The breaker's main shaft, 20 mm in diameter, needs eight cranks, and I want one part for all of them. Three drive the poles, two take the toggle's thrust, two are pulled by the opening springs and one works a reset lever.

Every crank has its pin 38 mm from the shaft's axis. In five cranks the pin is 8 mm and must turn freely or pass through; in three it is 8.14 mm and must sit tight. The pole cranks run between two links that stand 5.4 mm apart. The rim of one crank, 9 mm round its pin, also pushes an auxiliary switch, and the flank of another, 9 mm off its centreline, lifts a pawl.

The shaft swings 42° and must last 5,000 operations. The worst load is on the toggle pair: an estimated 4.3 kN at the peak of a fault, so 2.15 kN each, at 64° to the crank. Production is 9,600 a year.

Eight equal cranks for each breaker make 9,600 a year, enough for a press tool, so this is a plain blank stamped from 5 mm strip. S355 is strong enough and can be welded to the shaft.

At 5 mm thick, the crank has 0.2 mm of air on each side between the pole links. The arm is 18 mm wide with a round end, which puts its rim and flank 9 mm out, where the switch and the pawl expect them. Round the shaft it widens to 30 mm, which leaves a ring of 5 mm for the weld.

The arm is most stressed where it leaves this ring, 26 mm from the pin: 2,150 × sin 64° × 26 / 270 mm³ = 186 MPa in bending, against a yield point of 355.

The pin hole is reamed to 8.1 mm. An 8 mm pin turns in it, and an 8.14 mm pin presses in, so the same part serves all eight places.

CAD program (build123d, mm):

```python
"""Main lever."""

from math import atan2, cos, degrees, dist, radians, sin
from build123d import *

def polar(centre, radius, angle):
    return centre[0] + radius * cos(radians(angle)), centre[1] + radius * sin(radians(angle))


def heading(a, b):
    return degrees(atan2(b[1] - a[1], b[0] - a[0]))


def about(middle, size):
    return middle - size / 2, middle + size / 2


ORIGIN = (0, 0)
LINK_T = 5
LEVER_R = 38
CUT = Mode.SUBTRACT
AXES = {"x": Vector(1, 0, 0), "y": Vector(0, 1, 0), "z": Vector(0, 0, 1)}
VIEWS = {"x": Plane.YZ, "y": Plane.XZ, "z": Plane.XY}
THROUGH = (-600, 600)


def view(axis, at):
    return Plane(AXES[axis] * at, VIEWS[axis].x_dir, VIEWS[axis].z_dir)


def pull(sketch, axis, span, mode):
    extrude(sketch.sketch, amount=span[1] - span[0], dir=AXES[axis], mode=mode)


def rounds(axis, span, d, centres=(ORIGIN,), mode=Mode.ADD):
    with BuildSketch(view(axis, span[0])) as sketch:
        with Locations(*centres):
            Circle(d / 2)
    pull(sketch, axis, span, mode)


def holes(axis, d, centres=(ORIGIN,), span=THROUGH):
    rounds(axis, span, d, centres, CUT)


def obrounds(axis, span, width, *ends, mode=Mode.ADD):
    """Links or slots with round ends, each given by its two centres."""
    with BuildSketch(view(axis, span[0])) as sketch:
        for a, b in ends:
            with Locations(polar(a, dist(a, b) / 2, heading(a, b))):
                SlotCenterToCenter(dist(a, b), width, rotation=heading(a, b))
    pull(sketch, axis, span, mode)


with BuildPart() as lever:
    rounds("x", about(0, LINK_T), 30)
    obrounds("x", about(0, LINK_T), 18, (ORIGIN, (LEVER_R, 0)))
    holes("x", 20)
    holes("x", 8.1, [(LEVER_R, 0)])

result = lever.part
```
